This link joins a robot's shoulder to its elbow; 500 a year. Datum: the shoulder axis and its drive's output face; "out" is away from that drive.

- Shoulder output: 160 pilot; twelve M12 on a 128 circle, three groups at ±11° and ±33°, the first to the rear; 8 mm pin hole opposite, 64 from the axis. Peak 3060 N m.
- Elbow output: parallel axis 800 up, face 7 in; 110 pilot; nine M10 on an 84 circle, groups at 0° and ±28°; pin hole at 42. Peak 1020 N m.
- Both pins are stepped: an 8 mm head in the output, and a 6 mm shank, 9 long, pressed into the link.
- Fixed reducer cases, 221 and 159 across, stand before these faces and need shielding. Their housings begin 30 and 52 in.
- A 30 mm conduit with a 44 mm plug passes along the link, protected. Two saddles hold it, each with two M5 screws 56 apart.
- A 4 mm key sets each joint to zero, in notches in the link and the housing: at the top of the shoulder's skirt, and under the elbow.
- Buffers press with 23 kN, 82 either side of the centreline, 133 up, 9 out.
- A sleeved peg presses sideways with 10.1 kN, 107 from the elbow axis and 100.5 below it, 36 to 46 in.
- Grease plugs at both outputs' centres stay reachable.

A closed box is stiff in bending and torsion, and its hollow can carry the conduit. I cast it in ductile iron, in sand with a core. The walls are roughly 9 to 12 mm. Behind the upper end of each buffer's pocket, though, a plain hollow would leave only 4 to 6 mm, over 19 x 10 mm, which is too thin beside a sand core that can shift. So the core steps in there by up to 5 mm on each side, up to 168 mm above the shoulder axis, which leaves at least 9 mm round the pocket. At mid-length the section is about 154 x 111 mm, and the shoulder's peak gives 3060 N m / 184,000 mm³ = 17 MPa, so stiffness governs.

A skirt round each output covers the fixed reducer case and ends 2 mm from the shoulder's housing and 1 mm from the elbow's. The carriers sit in pilots, and one pin in each sets the angle. Both pilots and faces are machined in one holding, so the axes come out parallel.

Open mouths at both ends pass the conduit's plug. Two 42 mm core holes in the inner face are counterbored for caps. The buffers meet the floors of two cast pockets in the edges, and a lug with two flats, 43 mm apart, meets the elbow's pegs. An 18 mm hole on each axis reaches the grease plugs.

CAD program (FreeCAD, mm):

```python
"""Lower arm. The shoulder's axis (J2) is the y axis; +y is out, +z up and +x to the rear. The shoulder drive's output face is at y = 125, that of the elbow (J3) at y = 118."""

import math
import FreeCAD as App
import Part
from FreeCAD import Vector

ARM_LENGTH = 800
DRAFT, BLEND = 1, 3
LEAD = 0.5  # lead-in of seats and spigots
PITCH = {5: 0.8}
CLEAR = {10: 11, 12: 13.5}
NOTCH = 4
SIDES = (1, -1)
Y_AXIS = Vector(0, 1, 0)


def polar(r, angle):
    return r * math.cos(math.radians(angle)), r * math.sin(math.radians(angle))


def oblong(y, width, height, radius, z):
    """A rectangle with round corners, across the y axis."""
    u, v = width / 2 - radius, height / 2 - radius
    arcs = []
    for k, (i, j) in enumerate(((1, 1), (-1, 1), (-1, -1), (1, -1))):
        turned = [polar(radius, 90 * k + angle) for angle in (0, 45, 90)]
        arcs.append([Vector(i * u + a, y, z + j * v + b) for a, b in turned])
    edges = []
    for arc, following in zip(arcs, arcs[1:] + arcs[:1]):
        edges.append(Part.Arc(*arc).toShape())
        edges.append(Part.LineSegment(arc[2], following[0]).toShape())
    return Part.Wire(edges)


def teardrop(y, centre, big, small, span):
    """Two circles, `span` apart along z, and the tangents between them."""
    way, span = math.copysign(1, span), abs(span)
    angle = math.degrees(math.asin((big - small) / span))
    (a, b), (c, d) = polar(big, angle), polar(small, angle)

    def point(u, v):
        return Vector(u, y, centre + way * v)

    return Part.Wire([
        Part.Arc(point(-a, b), point(0, -big), point(a, b)).toShape(),
        Part.LineSegment(point(a, b), point(c, span + d)).toShape(),
        Part.Arc(point(c, span + d), point(0, span + small), point(-c, span + d)).toShape(),
        Part.LineSegment(point(-c, span + d), point(-a, b)).toShape(),
    ])


def block(x, y, z):
    return Part.makeBox(max(x) - min(x), max(y) - min(y), max(z) - min(z), Vector(min(x), min(y), min(z)))


def rods(d, start, end, at=((0, 0),), z=0):
    """Cylinders from y = start to y = end, at (x, z) from the height z."""
    return [Part.makeCylinder(d / 2, end - start, Vector(u, start, z + v), Y_AXIS) for u, v in at]


def turn(profile, z=0):
    """Revolves (radius, y) corners about the y axis, or a parallel to it at the height z."""
    points = [Vector(r, y, z) for r, y in profile]
    face = Part.Face(Part.makePolygon(points + points[:1]))
    return face.revolve(Vector(0, 0, z), Y_AXIS, 360)


def notch(y, z, length, run):
    """A zero mark, cut with its joint's seat: a key that drops into both notches of a joint sets it to zero. It runs out along z."""
    slot = Part.Face(teardrop(y - 1, z, NOTCH / 2, NOTCH / 2, run))
    return slot.extrude(Vector(0, length + 1, 0))


class Cycloid:
    """The motor's side is z = 0, the output face z = length. gap: from the motor's flange to z = 0."""

    def __init__(self, gap, outside, pilot, carrier, flange, case_length, length, case_screw, output_pcd, output_screw, cluster):
        self.gap = gap
        self.outside = outside
        self.pilot = pilot
        self.carrier = carrier
        self.flange = flange
        self.case_length = case_length
        self.length = length
        self.case_screw = case_screw
        self.output_pcd = output_pcd
        self.output_screw = output_screw
        self.cluster = cluster

    @property
    def output_bolts(self):
        return mirrored_clusters(self.output_pcd, self.cluster)

    @property
    def dowel(self):
        return [(-self.output_pcd / 2, 0)]


def mirrored_clusters(pcd, cluster):
    return [polar(pcd / 2, 120 * k + a) for k in range(3) for a in cluster]


RV_125 = Cycloid(97, 221, 182, 160, (23, 47), 67, 80, 10, 128, 12, (-33, -11, 11, 33))
RV_42 = Cycloid(41, 159, 130, 110, (20, 38), 55, 65, 6, 84, 10, (-28, 0, 28))
DOWEL_SHANK = (6, 9)


def flange_seats(u, motor_face, mouth, z):
    """The skirt of the link that the carrier drives: room for the case's screws, for the case, and the pilot."""
    start = motor_face + u.gap
    skirt = start + u.flange[1] + u.case_screw + 5
    collar = start + u.case_length + 4
    floor = start + u.length
    outer, middle, seat, inner = (u.outside + 3) / 2, (u.pilot + 4) / 2, u.carrier / 2, (u.output_pcd - 30) / 2
    return turn([
        (0, mouth - 1), (outer, mouth - 1), (outer, skirt),
        (middle, skirt), (middle, collar),
        (seat + LEAD, collar), (seat, collar + LEAD), (seat, floor),
        (inner, floor), (inner, floor + 4), (0, floor + 4),
    ], z)


SADDLE_SPAN = 56
SADDLE_PAD = 22
SADDLE_SCREW = 5
SADDLE_HOLES = [(s * SADDLE_SPAN / 2, 0) for s in SIDES]


def saddle_taps(y, z):
    pitch = PITCH[SADDLE_SCREW]
    core = round(SADDLE_SCREW - pitch + 0.01, 1)
    return rods(SADDLE_SCREW, y - 9, y, SADDLE_HOLES, z) + rods(core, y - 9 - 3 * pitch, y, SADDLE_HOLES, z)


def saddle_pad(y, z, height):
    face = Part.Face(oblong(y - height, SADDLE_SPAN + SADDLE_PAD, SADDLE_PAD, 8, z))
    return face.extrude(Vector(0, height, 0))


SLOPE = math.tan(math.radians(DRAFT))
SHOULDER_RADIUS = 119
SHOULDER_SEAM = 95
J2_FACE = -52
STOP_PAD = (82, 128, 62, 22)  # on the lower arm: half width, distance from J2, length, depth
ARM_FACE, ARM_CHAMFER, ARM_WALL = 124, 10, 9
ARM_FOOT, ARM_HEAD = 106, 83  # radii of its two ends
ARM_FLANK = ((75, 96), (150, 88), (260, 80), (400, 77), (600, 78), (720, 81))  # along the arm, half width
ARM_BACK = ((-125, 146), (-60, 164), (0, 187), (85, 230), (170, 249), (300, 240), (470, 231), (640, 218), (760, 187), (820, 165), (900, 146))  # along the arm, y
ELBOW_RADIUS, ELBOW_SEAM, HUB_BLEND = 90, 73, 10
J2_WEB, J3_WEB = 145, 136
ARM_SCOOPS = ((0, 85, 47, 140, J2_WEB), (ARM_LENGTH, 63, 46, -126, J3_WEB))  # centre, radii, span, floor. The upper one leaves 50 beside the saddle's pad, for the conduit's plug
CAPS_AT, CAP, CAP_SINK = (231, 571), (48, 5), 4
J3_LUG = ((72, 50, 699), (42, 18, 698), 77)  # root and tip (width, height, middle), y of the tip
J3_LUG_FLATS = (43, 103)  # where the pegs meet it: width across them, y of their ledge
J3_FACE = 12
J2_OUTPUT = J2_FACE + RV_125.gap + RV_125.length
J3_OUTPUT = J3_FACE + RV_42.gap + RV_42.length
J2_MOUTH, J3_MOUTH = SHOULDER_SEAM + 2, ELBOW_SEAM + 1
ARM_SADDLES = ((J2_WEB + 6, 118), (173, ARM_LENGTH - 126))  # y, z


def arm_outline(y, inset):
    foot, head = ARM_FOOT - inset, ARM_HEAD - inset
    start = polar(foot, 7)
    flanks = []
    for side in SIDES:
        points = [(side * start[0], start[1]), *((side * (w - inset), z) for z, w in ARM_FLANK), (side * head, ARM_LENGTH)]
        u, v = polar(1, 90 + 7 * side)
        flank = Part.BSplineCurve()
        flank.interpolate(Points=[Vector(x, y, z) for x, z in points], InitialTangent=Vector(u, 0, v), FinalTangent=Vector(0, 0, 1))
        flanks.append(flank.toShape())
    bottom = Part.Arc(Vector(-start[0], y, start[1]), Vector(0, y, -foot), Vector(start[0], y, start[1])).toShape()
    top = Part.Arc(Vector(head, y, ARM_LENGTH), Vector(0, y, ARM_LENGTH + head), Vector(-head, y, ARM_LENGTH)).toShape()
    return Part.Wire([bottom, flanks[0], top, flanks[1]])


def arm_side(inset):
    points = [Vector(-150, y - inset, z) for z, y in ARM_BACK]
    back = Part.BSplineCurve()
    back.interpolate(Points=points)
    rest = Part.makePolygon([points[-1], Vector(-150, 0, ARM_BACK[-1][0]), Vector(-150, 0, ARM_BACK[0][0]), points[0]])
    return Part.Face(Part.Wire([back.toShape(), *rest.Edges])).extrude(Vector(300, 0, 0))


def arm_lug():
    (root_w, root_h, root_z), (tip_w, tip_h, tip_z), tip = J3_LUG
    half_w, half_h = root_w / 2 + 2 * BLEND, root_h / 2 + 2 * BLEND
    lug = block((-half_w, half_w), (ARM_FACE, ARM_FACE + 2), (root_z - half_h, root_z + half_h))
    lug = lug.fuse(Part.makeLoft([oblong(ARM_FACE + 1, root_w, root_h, 4, root_z), oblong(tip, tip_w, tip_h, 4, tip_z)], True))
    root = []
    for e in lug.Edges:
        c = e.CenterOfMass
        if abs(c.y - ARM_FACE) < 0.1 and abs(c.x) < root_w / 2 and abs(c.z - root_z) < root_h / 2:
            root.append(e)
    lug = lug.makeFillet(BLEND, root)
    for side in SIDES:
        lug = lug.cut(block((side * J3_LUG_FLATS[0] / 2, side * root_w), (tip, J3_LUG_FLATS[1]), (root_z - root_h, root_z + root_h)))
    return lug


def arm_body():
    body = Part.makeLoft([arm_outline(ARM_FACE, ARM_CHAMFER), arm_outline(ARM_FACE + ARM_CHAMFER, 0), arm_outline(264, 3)], True, True)
    body = body.common(arm_side(0))
    rim = [e for e in body.Edges if all(v.Y > ARM_FACE + ARM_CHAMFER + 1 for v in e.Vertexes)]
    body = body.makeFillet(8, rim)
    body = body.fuse(turn([(0, J2_MOUTH), (SHOULDER_RADIUS, J2_MOUTH), (SHOULDER_RADIUS, ARM_FACE - 1), (ARM_FOOT - 16, ARM_FACE + 22), (0, ARM_FACE + 22)]))
    body = body.fuse(turn([(0, J3_MOUTH), (ELBOW_RADIUS, J3_MOUTH), (ELBOW_RADIUS, 104), (ARM_HEAD - 4, ARM_FACE + 12), (0, ARM_FACE + 12)], ARM_LENGTH))
    # where the elbow's hub meets the arm's face
    root = [e for e in body.Edges if all(abs(v.Y - ARM_FACE) < 0.1 and v.Z > ARM_LENGTH - ELBOW_RADIUS for v in e.Vertexes)]
    body = body.makeFillet(HUB_BLEND, root)
    body = body.fuse(arm_lug()).removeSplitter()
    half, middle, length, depth = STOP_PAD
    for side in SIDES:
        body = body.cut(block((side * half, side * 110), (ARM_FACE - 1, ARM_FACE + depth), (middle - length / 2, middle + length / 2)))
    return body


def arm_room():
    """The hollow that carries the conduit, with its two mouths and its two core holes."""
    room = Part.Face(arm_outline(ARM_FACE + ARM_WALL + 3, ARM_WALL + 2)).extrude(Vector(0, 130, 0))
    room = room.common(arm_side(ARM_WALL))
    room = room.makeFillet(BLEND, [e for e in room.Edges if e.BoundBox.ZLength > ARM_LENGTH / 2])
    room = room.common(block((-150, 150), (0, 300), (140, ARM_LENGTH - 116)))
    half, middle, length, depth = STOP_PAD
    for side in SIDES:  # the core steps in, to leave a full wall round the buffers' pockets
        room = room.cut(block((side * (half - ARM_WALL), side * 110), (ARM_FACE, ARM_FACE + depth + ARM_WALL), (middle - length / 2, middle + length / 2 + ARM_WALL)))
    for centre, big, small, span, floor in ARM_SCOOPS:
        sections = [teardrop(floor + rise, centre, big - SLOPE * rise, small - SLOPE * rise, span) for rise in (0, 275 - floor)]
        room = room.fuse(Part.makeLoft(sections, True)).removeSplitter()
    for y, z in ARM_SADDLES:
        room = room.cut(saddle_pad(y, z, 45))
    for z in CAPS_AT:
        room = room.fuse(rods(CAP[0] - 6, ARM_FACE - 20, ARM_FACE + 20, z=z)[0])
    return room.removeSplitter()


arm = arm_body()
arm = arm.cut(arm_room())
arm = arm.cut(flange_seats(RV_125, J2_FACE, J2_MOUTH, 0))
arm = arm.cut(flange_seats(RV_42, J3_FACE, J3_MOUTH, ARM_LENGTH))

bores = []
for u, output, web, spot, z in ((RV_125, J2_OUTPUT, J2_WEB, 21, 0), (RV_42, J3_OUTPUT, J3_WEB, 18, ARM_LENGTH)):
    bores += rods(spot, web - 2, web, u.output_bolts, z)
    bores += rods(CLEAR[u.output_screw], output, web, u.output_bolts, z)
    bores += rods(DOWEL_SHANK[0], output, output + DOWEL_SHANK[1] + 1, u.dowel, z)  # reamed to their floor
    bores += rods(18, output, web, z=z)  # to the carriers' grease plugs
for z in CAPS_AT:
    r, floor = CAP[0] / 2, ARM_FACE + CAP[1] + CAP_SINK
    bores.append(turn([(0, ARM_FACE), (r + 1, ARM_FACE), (r, ARM_FACE + 1), (r, floor), (0, floor)], z))
for y, z in ARM_SADDLES:
    bores += saddle_taps(y, z)
bores.append(notch(J2_MOUTH, SHOULDER_RADIUS - 0.5, 14, 6))
bores.append(notch(J3_LUG[2], J3_LUG[1][2] + J3_LUG[1][1] / 2 - 1, 2, -22))

result = arm.cut(bores).removeSplitter()
Part.show(result)
```
